- Purpose: drives a hypoid pinion shaft in a robot's wrist, 1.5 times slower than the motor beside it.
- Motor pinion: 22 teeth, module 1, 20°, no shift; axis 27.5 mm away. Measured from the shaft bearing's face, its teeth lie 9.5 to 19.5 mm out.
- Shaft: 12 mm with a 4 mm key. It ends 12.5 mm from the bearing and has an M4 thread in its end.
- The wheel also clamps the bearing's inner ring, which may be touched up to 18 mm across.
- A retaining plate with a 27 mm hole lies round the shaft; its screw heads reach 7.2 mm from the bearing.
- A cover plate begins at 23 mm.
- Peak torque 4.2 N m, both ways, in grease.
- 600 a year, two in each robot.

33 teeth of module 1 give the ratio and the 27.5 mm centre distance. The tooth force is 4.2 / 0.0165 = 255 N, light for 10 mm of case-hardened 16MnCr5.

The teeth must lie 9.5 mm from the bearing, past the retaining plate's screws. A hub of 21 mm bridges that distance and passes the plate's 27 mm hole with 3 mm all round. Its nose narrows to 17 mm and presses on the inner ring only.

The shaft ends inside the wheel, so I sink an 18 mm recess 6.5 mm into the front. Its floor is 0.5 mm beyond the shaft's end, so a washer and M4 screw pull the wheel tight against the bearing. The screw head then stands only 0.5 mm out of the wheel and stays clear of the cover plate.

The blank is turned, its keyway broached right through and the teeth hobbed. The bore is ground after hardening.

The model, in CadQuery:

```python
"""Wrist wheel."""

import math
import cadquery as cq

FOREARM_LENGTH = 835
LEAD_IN = 0.5
KEYWAY = {4: (2.5, 1.8), 5: (3, 2.3), 6: (3.5, 2.8), 8: (4, 3.3)}  # DIN 6885: depth in the shaft and in the hub
SMALL_MOTOR_PILOT_H = 3
MODULE, TEETH, WIDTH, SHIFT = 1, 33, 10, 0
BACKLASH, PRESSURE_ANGLE = 0.04, 20
SEAM = -611
SHAFT_REAR_BEARING = (12, 32, 15.9)
SPUR_FLOOR = 193


def polar(radius, angle):
    return radius * math.cos(math.radians(angle)), radius * math.sin(math.radians(angle))


def gear_outline():
    """Involute teeth, the first centred on +x."""
    alpha = math.radians(PRESSURE_ANGLE)
    pitch_d, tip_d = MODULE * TEETH, MODULE * (TEETH + 2 + 2 * SHIFT)
    base, tip = pitch_d / 2 * math.cos(alpha), tip_d / 2
    root = tip - 2.25 * MODULE
    thick = (math.pi / 2 + 2 * SHIFT * math.tan(alpha) - BACKLASH) / TEETH + math.tan(alpha) - alpha

    def flank(r, centre, side):
        roll = math.acos(min(base / r, 1))
        return polar(r, centre + side * math.degrees(thick - math.tan(roll) + roll))

    start, pitch = max(base, root), 360 / TEETH
    middle = start + 0.45 * (tip - start)
    outline = cq.Workplane("XY").moveTo(*flank(root, 0, -1))
    for centre in (k * pitch for k in range(TEETH)):
        outline = (
            outline.lineTo(*flank(start, centre, -1))
            .threePointArc(flank(middle, centre, -1), flank(tip, centre, -1))
            .lineTo(*flank(tip, centre, 1))
            .threePointArc(flank(middle, centre, 1), flank(start, centre, 1))
            .lineTo(*flank(root, centre, 1))
            .lineTo(*flank(root, centre + pitch, -1))
        )
    return outline.close()


def spin(profile):
    """Revolves a profile of (radius, height) about the z axis."""
    return cq.Workplane("XZ").polyline(profile).close().revolve(360, (0, 0, 0), (0, 1, 0))


HUB_START = SMALL_MOTOR_PILOT_H + 0.5
WRIST_TEETH_Z = HUB_START + 8
MOTOR_FACE = SEAM + FOREARM_LENGTH
WRIST_WHEEL_X = MOTOR_FACE - WRIST_TEETH_Z
WRIST_WHEEL_LENGTH, WHEEL_RECESS, SHAFT_KEY = WRIST_WHEEL_X - SPUR_FLOOR, (18, 6.5), 4
HUB, NOSE = 21, 17

# Teeth from z = 0, then a hub that narrows to its nose, so that it bears on a bearing's inner ring only.
hub = spin([
    (0, 0),
    (HUB / 2, 0),
    (HUB / 2, WRIST_WHEEL_LENGTH - 1),
    (NOSE / 2, WRIST_WHEEL_LENGTH),
    (0, WRIST_WHEEL_LENGTH),
])

# The recess and the bore, with a lead-in on each outer corner
recess_r, recess_end = WHEEL_RECESS[0] / 2, WHEEL_RECESS[1]
bore_r = SHAFT_REAR_BEARING[0] / 2
bore = spin([
    (0, 0),
    (recess_r + LEAD_IN, 0),
    (recess_r, LEAD_IN),
    (recess_r, recess_end),
    (bore_r + LEAD_IN, recess_end),
    (bore_r, recess_end + LEAD_IN),
    (bore_r, WRIST_WHEEL_LENGTH - LEAD_IN),
    (bore_r + LEAD_IN, WRIST_WHEEL_LENGTH),
    (0, WRIST_WHEEL_LENGTH),
])

keyway = cq.Workplane("XY").box(
    bore_r + KEYWAY[SHAFT_KEY][1], SHAFT_KEY, WRIST_WHEEL_LENGTH, centered=(False, True, False)
)

result = gear_outline().extrude(WIDTH).union(hub).cut(bore).cut(keyway)
```
